- Job: the floor of a toy engine that a child builds by hand. It ties two gear cases below to the bodywork above.
- Datum: middle of the deck; x across, y to the rear.
- From below, pegs of the gear cases at x = ±28, y = 7, 21, 35, and at x = ±35, y = 0, 14.
- From above, pegs of four beams at x = ±14 and ±28, y = -35, -21, -7, and of a tie at y = 28, x = ±7, ±21.
- Set standard: 7 mm grid, 4.0 mm through sockets, 6.5 mm thickness, last socket 5 mm from the edge, pegs 3.1 mm long.
- Room: the driving tyres' inner faces stand 97 mm apart.
- Other models join plates to its edges.
- Load: a child's press of 30 N.
- 50,000 a year.

The outermost pegs stand at x = ±35 and y = ±35, so the deck needs 11 × 11 sockets and measures 80 × 80 mm. With edge pegs it is 86.2 mm wide, which leaves 5.4 mm to each tyre. Thirteen columns would reach 100.2 mm and rub.

It is injection-moulded in ABS, which is tough and springy enough for press fits. A solid 6.5 mm slab would cool slowly and sink, so I use a 1.5 mm middle web, a rim about 1 mm thick at its edge, and a ring of about 6 mm round each 4.0 mm socket. Pegs can enter one socket from both faces: 2 × 3.1 = 6.2 mm fits in 6.5 mm.

Six pegs on each edge, 14 mm apart, join other plates at right angles. They lie on the mid-plane, where the mould parts, so no slides are needed. Four sockets, in the middle of the outer rows, are 5.6 mm wide. The gear cases' pegs at x = ±35, y = 0 stand loose in two of them, so the other pegs do the holding.

CAD program (build123d, mm):

```python
"""Deck."""

import functools
import math
from build123d import *

PITCH = 7
THICK = 6.5  # of a plate
EDGE = 5  # from the last socket to the plate's edge
RIM = 1.1
WEB = 1.5
CORNER_R = 0.8
DRAFT = 1
LEAD_IN = 0.3
SINK = 0.3  # how far a peg is rooted in its wall
GRIP = 0.03  # interference of pegs and kit shafts, on blunt ridges, for a child's hand; the moulds are tuned to gauges: sockets +0.01, pegs and shafts -0.01
SOCKET_D, RING_D = 4, 6.1
LARGE_D, LARGE_RING_D = 5.6, 8.3
PEG_D, PEG_FLATS, PEG_FACE, PEG_L = SOCKET_D + GRIP, 3.6, 1.6, 3.1
PEG_POCKET = (2, 1.4, 1.1)  # length, width, depth
ROW_RIB, ROW_RIB_SUNK = 0.8, 0.6  # ties the rings of a row to each other and to the rim
ODD = 0
DECK_N = 11


def half(count):
    """From the middle of a plate with so many sockets to its edge."""
    return (count - 1) / 2 * PITCH + EDGE


def row(count):
    return [(k - (count - 1) / 2) * PITCH for k in range(count)]


def grid(cols, rows):
    return [(x, y) for x in row(cols) for y in row(rows)]


def drafted(sketch, start, *ends, taper=DRAFT):
    """The sketch, at full size on z = start, extruded with draft to each end."""
    with BuildPart() as body:
        for end in ends:
            pull = Plane((0, 0, start), z_dir=(0, 0, end - start))
            with BuildPart(mode=Mode.PRIVATE) as prism:
                extrude(Pos(0, 0, start) * sketch, abs(end - start), dir=pull.z_dir)
                draft(prism.faces().filter_by(Axis.Z, reverse=True), pull, taper)
            add(prism.part)
    return body.part


def drafted_disc(d, start, *ends, taper=DRAFT):
    """Diameter d on z = start, and narrower toward each end."""
    wall = sorted([(start, d / 2), *[(end, d / 2 - abs(end - start) * math.tan(math.radians(taper))) for end in ends]])
    with BuildPart() as disc:
        with BuildSketch(Plane.XZ):
            Polygon((0, wall[0][0]), *[(r, z) for z, r in wall], (0, wall[-1][0]), align=None)
        revolve(axis=Axis.Z)
    return disc.part


@functools.cache
def kit_peg(pocket=False):
    """A peg along +x: four flats, and on each corner a blunt ridge that grips the socket."""
    quarter = [Vector(PEG_FLATS / 2, -PEG_FACE / 2), Vector(PEG_FLATS / 2, PEG_FACE / 2), Vector(PEG_D / 2, 0).rotate(Axis.Z, 45)]
    with BuildPart() as peg:
        with BuildSketch(Plane.YZ.offset(-SINK)):
            Polygon(*[corner.rotate(Axis.Z, 90 * k) for k in range(4) for corner in quarter], align=None)
        extrude(amount=PEG_L + SINK)
        with BuildSketch(Plane.XY):
            Polygon((-SINK, 0), (PEG_L, 0), (PEG_L, PEG_FLATS / 2 - 0.1), (PEG_L - 1, PEG_FLATS / 2 + 0.9), (-SINK, PEG_FLATS / 2 + 0.9), align=None)
        revolve(axis=Axis.X, mode=Mode.INTERSECT)  # lead-in
        if pocket:
            length, width, depth = PEG_POCKET
            with Locations(*[(length / 2 + 0.1, 0, side * PEG_FLATS / 2) for side in (-1, 1)]):
                Box(length, width, 2 * depth, mode=Mode.SUBTRACT)
    return peg.part


@functools.cache
def bore(d, height):
    """A through socket about z = 0, with a lead-in at both mouths."""
    r, top, lead = d / 2, height / 2, LEAD_IN / 2
    with BuildPart() as hole:
        with BuildSketch(Plane.XZ):
            Polygon((0, -top), (r + lead, -top), (r, 2 * lead - top), (r, top - 2 * lead), (r + lead, top), (0, top), align=None)
        revolve(axis=Axis.Z)
    return hole.part


def socket_plate(corners, sockets, large, pegs, ribbed=False):
    """Rim, middle web and ringed through sockets. pegs: (x, y, the way it points in degrees). ribbed: with a rib along each row, and cored pegs."""
    small = [at for at in sockets if at not in large]
    with BuildSketch() as outline:
        Polygon(*corners, align=None)
        fillet(outline.vertices(), CORNER_R)
    with BuildSketch() as tray:
        Polygon(*corners, align=None)
        offset(amount=-RIM, kind=Kind.INTERSECTION)
    with BuildPart() as plate:
        add(drafted(outline.sketch, 0, -THICK / 2, THICK / 2))
        for side in (-1, 1):
            add(drafted(tray.sketch, side * THICK / 2, side * WEB / 2), mode=Mode.SUBTRACT)
        for places, ring_d in ((small, RING_D), (large, LARGE_RING_D)):
            if places:
                with Locations(*places):
                    add(drafted_disc(ring_d, 0, -THICK / 2, THICK / 2, taper=DRAFT / 2))
        if ribbed:
            with Locations(*[(0, y) for y in sorted({y for _, y in sockets})]):
                Box(outline.sketch.bounding_box().size.X - RIM, ROW_RIB, THICK - 2 * ROW_RIB_SUNK)
        with Locations(*[Location((x, y, 0), way) for x, y, way in pegs]):
            add(kit_peg(ribbed))
        for places, bore_d in ((small, SOCKET_D), (large, LARGE_D)):
            if places:
                with Locations(*places):
                    add(bore(bore_d, THICK), mode=Mode.SUBTRACT)
    return plate.part


def rectangular_plate(cols, rows, pegs, large=(), ribbed=False):
    """pegs, for the edges at +x, +y, -x and -y: ODD sets them beside the 1st, 3rd, ... socket, None leaves them out."""
    x, y = half(cols), half(rows)
    edges = [[(x, v, 0) for v in row(rows)], [(u, y, 90) for u in row(cols)], [(-x, v, 180) for v in row(rows)], [(u, -y, 270) for u in row(cols)]]
    chosen = [peg for edge, first in zip(edges, pegs) if first is not None for peg in edge[first::2]]
    return socket_plate([(-x, -y), (x, -y), (x, y), (-x, y)], grid(cols, rows), large, chosen, ribbed)


last = row(DECK_N)[-1]
large = [(last, 0), (0, last), (-last, 0), (0, -last)]

result = rectangular_plate(DECK_N, DECK_N, (ODD, ODD, ODD, ODD), large)
```
